An aluminium landing leg is bolted under a thin plastic hull, and its load must reach the aluminium block inside without squeezing the hull. We need the piece that bridges that gap at each bolt.

From the leg's top face as datum, the block's underside is 25 mm up. The bolts are M8, 80 mm apart, and thread into the block. The leg is 55 mm wide. The hull is open to 30 mm diameter round each bolt; a cover pad below it will be cut to suit.

In a 3 g landing with some side load, the outer bolt position takes about 11.4 kN in compression. The place gets wet and gritty. An aircraft has four positions, which makes 200 a year.

Compression through a short ring is all this has to carry, so I turn it from 6061-T6 bar.

Its length is 25 mm, the distance between leg and block. Both ends are faced square, because a tilted end would bend the bolt. The 9 mm bore is a normal clearance for M8.

The diameter is 28 mm, which passes the 30 mm hull opening with 1 mm all round. A wide foot also spreads the load on the leg's wall. After the 0.5 mm chamfers on the outer edges, an end face has about 510 mm², so 11.4 kN gives 22 MPa. The aluminium could take far more; the diameter is there for the leg and for a steady seat. Aluminium against aluminium also keeps steel off both end faces in the wet.

The part in CadQuery (millimetres):

```python
"""Leg spacer."""

import cadquery as cq

CLEAR = {3: 3.4, 4: 4.5, 5: 5.5, 6: 6.6, 8: 9}  # clearance holes, ISO 273 medium
FUSE_R = 150
PAD_DROP = 6
PAD_BOSS = 28
LEG_BLOCK_Z = -131
LEG_TOP = -FUSE_R - PAD_DROP
LEG_SPACER = (PAD_BOSS, LEG_BLOCK_Z - LEG_TOP)


def make_spacer(d, length):
    return (
        cq.Workplane("XY")
        .circle(d / 2)
        .extrude(length)
        .edges("%CIRCLE")
        .chamfer(0.5)
        .faces(">Z")
        .workplane(origin=(0, 0, length))
        .hole(CLEAR[8])
    )


result = make_spacer(*LEG_SPACER)
```
